In our ironworker an eccentric moves a C45 steel block, which drives the slide from inside a window. The block slides 18 mm each way along the window's floor and roof at up to 57 mm/s. Each of these needs a replaceable running face, the same piece for both: 400 a year.

Measure from the middle of the seat. The seats are 220.1 mm apart and the block is 180 high, with 0.1 mm of play in all. The window is 218 wide at its roof and 200 at its floor, where its sides lean out by 18 in 32; its corners have R24. The slide is 50 thick and runs between frame plates 52 apart.

The block is 180 long and 49.6 thick, with 3 mm bevels at its corners. Each seat has M8 threads, 18 deep, at 70 mm to both sides. Grease comes through the middle of the upper seat and goes on through a 6 mm bore in the block's middle.

The largest cut presses the block on the lower face with 630 kN, at the end of its sideways travel.

With 220.1 mm between the seats, a 180 mm block and 0.1 of play, each plate is 20 mm thick. The block's flat is 174 mm long and travels 36, so the running face is 210 mm long and the flat never hangs over its end.

630 kN on 174 × 49.6 mm is 73 N/mm², or about 82 less groove and screw holes. That is why it is aluminium bronze CuAl10, milled from flat bar. This bronze wants a hard partner, and the block's plain C45 is too soft: it would score and wear in the plate's stead. The block's two running faces must be induction-hardened to about 55 HRC and ground to size. The width of 49.6 mm keeps it inside the slide's faces, clear of the frame.

A square-ended plate would foul the window's R24 corners. The ends are therefore bevelled underneath: the seat side is 170 mm long and the tips are 8 mm thick.

Two countersunk M8 screws hold it, with their heads 2 mm below the running face. Grease enters by a 6 mm hole into a groove 52 mm long, 8 wide and 1.5 deep. The block's bore stays over that groove through its whole travel.

The part in OpenSCAD (millimetres):

```openscad
// Wear plate.

$fn = 96;

SCREW = 8;
CLEAR = 9;
SUNK_HEAD = 17.92;
STROKE = 36;
THROW = STROKE / 2;
BLOCK_T = 49.6;
WEAR_T = 20;
WEAR_L = 210;
WEAR_END_T = 8;
WEAR_SCREW_X = 70;
YOKE_W = 218;
YOKE_R = 24;
WEAR_SINK = 2;
WEAR_GROOVE = [8, 1.5];  // width, depth
FEED_D = 6;

eps = 0.01;

module slot(a, b, width) {
    hull()
        for (p = [a, b])
            translate(p) circle(d = width);
}

module holes(points, diameter, z0, z1) {
    for (p = points)
        translate([p[0], p[1], z0 - eps])
            cylinder(d = diameter, h = z1 - z0 + 2 * eps);
}

// Holes for ISO 10642 screws whose heads lie sink under the face at height top.
module countersink(points, top, sink, depth) {
    across = SUNK_HEAD + 2 * sink;
    cone_h = (across - SCREW) / 2;
    holes(points, CLEAR, top - depth, top);
    for (p = points)
        translate([p[0], p[1], top - cone_h])
            cylinder(d1 = SCREW, d2 = across + 2 * eps, h = cone_h + eps);
}

module wear_plate() {
    width = WEAR_GROOVE[0];
    depth = WEAR_GROOVE[1];
    side = [
        [YOKE_W / 2 - YOKE_R, 0],
        [WEAR_L / 2, WEAR_T - WEAR_END_T],  // bevelled clear of the yoke's corners
        [WEAR_L / 2, WEAR_T]
    ];
    mirrored = [for (i = [2:-1:0]) [-side[i][0], side[i][1]]];
    groove_x = THROW + width / 2;

    difference() {
        rotate([90, 0, 0])
            linear_extrude(height = BLOCK_T, center = true)
                polygon(concat(side, mirrored));

        countersink([[-WEAR_SCREW_X, 0], [WEAR_SCREW_X, 0]], WEAR_T, WEAR_SINK, WEAR_T);
        holes([[0, 0]], FEED_D, 0, WEAR_T);

        // grease groove
        translate([0, 0, WEAR_T - depth])
            linear_extrude(height = depth + eps)
                slot([-groove_x, 0], [groove_x, 0], width);
    }
}

wear_plate();
```
